The body is the cylinder of a pneumatic magnetic gripper, 46 mm long within a 45 mm square, for a 25 mm piston whose seal travels between z = 15 and 34 mm above the cover face. At z = 0 it takes a cover on four M3 screws (30 mm square) and a 30 mm pole spigot with a 30 x 1 O-ring, up to a shoulder at z = 6.5, where release air must enter; at z = 46 it takes four M4 screws on the same square, a 26 mm adapter register 2 mm deep, a 26 x 1.2 circlip, and a sealed plug and disc seated at z = 39.8. One side has M5 ports at z = 37 (hold, throttled to 1 mm, opening above z = 37.6) and z = 17 (release), the two neighbouring sides have M4 threads 19 mm apart at z = 11 and 38, D-M9 switches need 4.2 mm grooves with 3 mm mouths, proof pressure is 0.9 MPa, and 3,000 are needed a year.

The switch grooves run the full length, so an extrusion in 6063-T6 gives them directly, and 3,000 a year carries the die. The section is 40 mm square, which leaves 7.5 mm of wall at the middle of the port side.

The release port lies within the seal's travel, so it must not break into the bore. Its flat floor stops 0.6 mm short, and a 1.5 mm drilling at 14.1 mm radius runs down to the shoulder, with 0.85 mm of wall beside the bore. The hold port has the same floor. Its 1 mm orifice sits 1.3 mm above the port's axis, at z = 38.3, so its lower edge is at 37.8, above the limit.

Tapers 0.5 mm long lead the seals in at both ends, with another below the circlip groove, which the plug's seal has to cross. The bore is honed, hard anodised and polished for the sliding seal.

The model, in CadQuery:

```python
"""Body. The cylinder bore is honed, hard anodised and polished to Ra 0.4. Origin: the middle of the face that the cover lies on."""

import math
import cadquery as cq

WIDTH = 40
HEIGHT = 52
CORNER = 2.5  # chamfer of the four long edges
BORE = 25
COVER_T = 3
PAD_T = 3
BODY_L = HEIGHT - COVER_T - PAD_T
SCREW_SQUARE = 30  # pitch of the cover screws, and of the head's mounting holes
EDGE = 0.3  # lead-in chamfer, 45 degrees
SEAL_LEAD = 0.5  # length of the lead-in that a seal passes
LEAD_ANGLE = 30
DRILL_POINT = 140
TAP_LEAD = 1.5  # pitches that a bottoming tap (form E) goes past the full thread
TAP_RUNOUT = 1.5  # pitches of drilled hole under the tap's tip
PITCH = {3: 0.5, 4: 0.7, 5: 0.8}  # ISO metric coarse
STEP_SEAL_DEPTH = 0.8  # radial room of the 1 mm cords: 20% squeeze
STEP_SEAL_L = 1.3
GROOVE_PITCH = 17  # keyhole grooves for D-M9 switches
GROOVE_MOUTH = 3
GROOVE_D = 4.2
GROOVE_SINK = 2.5  # from the face to the groove's centre
RECESS_W = 7
RECESS_DEPTH = 0.5
PORT_THREAD = 5  # M5 x 0.8 air ports, ISO 16030
PORT_DEPTH = 4.5  # of full thread; the tap's lead and run-out put the flat floor deeper, behind a small step
HOLD_PORT_Z = BODY_L - 9
RELEASE_PORT_Z = BODY_L - 29
ORIFICE_D = 1  # behind the hold port: throttles its air, in and out
ORIFICE_RISE = 1.3  # above the port's axis, so that it opens over the lifted piston's wear ring
ORIFICE_Z = HOLD_PORT_Z + ORIFICE_RISE
AIRWAY_D = 1.5  # runs down the wall from the release port
AIRWAY_R = 14.1
MOUNT_THREAD = 4
SIDE_HOLE_DEPTH = 7  # of full thread
SIDE_HOLE_ACROSS = 19
SIDE_HOLE_ALONG = 27
SIDE_HOLE_TOP_Z = BODY_L - 8
HEAD_HOLE_DEPTH = 8
COVER_THREAD = 3
COVER_HOLE_DEPTH = 6
POLE_SEAT_D = 30  # centres the outer pole
POLE_SEAT_L = 6.5
POLE_SEAL_STEP_D = POLE_SEAT_D + 2 * STEP_SEAL_DEPTH
HEAD_D = 26  # takes latch disc and plug, and registers an adapter
HEAD_L = 6.2  # ends above the hold port
CLIP_SINK = 2
CLIP_GROOVE_D = 27.2  # DIN 472, 26 x 1.2
CLIP_GROOVE_W = 1.3
BODY_Z = PAD_T + COVER_T
CLIP_Z = HEIGHT - CLIP_SINK - CLIP_GROOVE_W
SCREW_PLACES = [(sx * SCREW_SQUARE / 2, sy * SCREW_SQUARE / 2) for sx, sy in ((1, 1), (-1, 1), (-1, -1), (1, -1))]
GROOVE_PLACES = [(sx * GROOVE_PITCH / 2, sy * (WIDTH / 2 - GROOVE_SINK)) for sy in (-1, 1) for sx in (-1, 1)]
SIDE_HOLES = [(s * SIDE_HOLE_ACROSS / 2, z) for s in (-1, 1) for z in (SIDE_HOLE_TOP_Z, SIDE_HOLE_TOP_Z - SIDE_HOLE_ALONG)]


def point_length(d):
    return d / 2 / math.tan(math.radians(DRILL_POINT / 2))


def lead_width(length):
    return length * math.tan(math.radians(LEAD_ANGLE))


def tapped_depth(thread, depth):
    return depth + TAP_LEAD * PITCH[thread]


def drilled_depth(thread, depth):
    return tapped_depth(thread, depth) + TAP_RUNOUT * PITCH[thread]


def turned(points, origin=(0, 0, 0)):
    """A solid turned about the upright axis through the origin. Points are (radius, height)."""
    return cq.Workplane("XZ", origin=origin).polyline(points).close().revolve(360, (0, 0), (0, 1))


def tapped_hole(thread, depth, mouth=0, flat=False):
    """A blind hole that runs down from z = 0: full thread to that depth, the tap's lead, its run-out, and a drill point or flat floor."""
    r, core, tapped, drilled = thread / 2, (thread - PITCH[thread]) / 2, tapped_depth(thread, depth), drilled_depth(thread, depth)
    tip = drilled if flat else drilled + point_length(2 * core)
    return turned([(0, 0), (0, -tip), (core, -drilled), (core, -tapped), (r, -tapped), *[(r, -mouth)] * bool(mouth), (r + mouth, 0)])


def at_places(workplane, places, hole):
    """Copies of a hole that run down from the workplane."""
    return workplane.pushPoints(places).eachpoint(lambda loc: hole.val().moved(loc), True)


def body_profile():
    """The outline of the extrusion."""
    recess_x = (WIDTH - RECESS_DEPTH) / 2
    return (
        cq.Sketch()
        .rect(WIDTH, WIDTH)
        .vertices()
        .chamfer(CORNER)
        .reset()
        .push(GROOVE_PLACES)
        .circle(GROOVE_D / 2, mode="s")
        .reset()
        .rarray(GROOVE_PITCH, WIDTH, 2, 2)
        .rect(GROOVE_MOUTH, 2 * GROOVE_SINK, mode="s")
        .reset()
        .push([(recess_x, 0)])
        .trapezoid(RECESS_W, RECESS_DEPTH, 45, angle=90, mode="s")
        .reset()
        .push([(-recess_x, 0)])
        .trapezoid(RECESS_W, RECESS_DEPTH, 45, angle=-90, mode="s")
        .reset()
    )


body = cq.Workplane("XY").placeSketch(body_profile()).extrude(BODY_L)

clip_z = CLIP_Z - BODY_Z
lead = lead_width(SEAL_LEAD)
bores = turned(
    [
        (0, 0),
        (POLE_SEAL_STEP_D / 2 + lead, 0),
        (POLE_SEAL_STEP_D / 2, SEAL_LEAD),
        (POLE_SEAL_STEP_D / 2, STEP_SEAL_L),
        (POLE_SEAT_D / 2 + lead, STEP_SEAL_L),
        (POLE_SEAT_D / 2, STEP_SEAL_L + SEAL_LEAD),
        (POLE_SEAT_D / 2, POLE_SEAT_L),
        (BORE / 2 + lead, POLE_SEAT_L),
        (BORE / 2, POLE_SEAT_L + SEAL_LEAD),
        (BORE / 2, BODY_L - HEAD_L),
        (HEAD_D / 2, BODY_L - HEAD_L),
        (HEAD_D / 2, clip_z - SEAL_LEAD),
        (HEAD_D / 2 + lead, clip_z),
        (CLIP_GROOVE_D / 2, clip_z),
        (CLIP_GROOVE_D / 2, clip_z + CLIP_GROOVE_W),
        (HEAD_D / 2, clip_z + CLIP_GROOVE_W),
        (HEAD_D / 2, BODY_L - SEAL_LEAD),
        (HEAD_D / 2 + lead, BODY_L),
        (0, BODY_L),
    ]
)
body = body.cut(bores)

# air ports, orifice and airway
front = cq.Workplane("XZ", origin=(0, -WIDTH / 2, 0))
port = tapped_hole(PORT_THREAD, PORT_DEPTH, flat=True)
body = body.cut(at_places(front, [(0, HOLD_PORT_Z), (0, RELEASE_PORT_Z)], port))
orifice = cq.Workplane("XZ", origin=(0, -WIDTH / 2, ORIFICE_Z)).circle(ORIFICE_D / 2).extrude(-WIDTH / 2)
body = body.cut(orifice)
airway = turned(
    [(0, 0), (AIRWAY_D / 2, 0), (AIRWAY_D / 2, RELEASE_PORT_Z - point_length(AIRWAY_D)), (0, RELEASE_PORT_Z)],
    origin=(0, -AIRWAY_R, 0),
)
body = body.cut(airway)

# mounting holes in the sides and the head, and the cover's screw holes
side_hole = tapped_hole(MOUNT_THREAD, SIDE_HOLE_DEPTH)
for side in (-1, 1):
    face = cq.Workplane(cq.Plane(origin=(side * WIDTH / 2, 0, 0), xDir=(0, side, 0), normal=(side, 0, 0)))
    body = body.cut(at_places(face, SIDE_HOLES, side_hole))
head = cq.Workplane("XY", origin=(0, 0, BODY_L))
body = body.cut(at_places(head, SCREW_PLACES, tapped_hole(MOUNT_THREAD, HEAD_HOLE_DEPTH, EDGE)))
body = body.cut(at_places(cq.Workplane("YX"), SCREW_PLACES, tapped_hole(COVER_THREAD, COVER_HOLE_DEPTH, EDGE)))

result = body
```
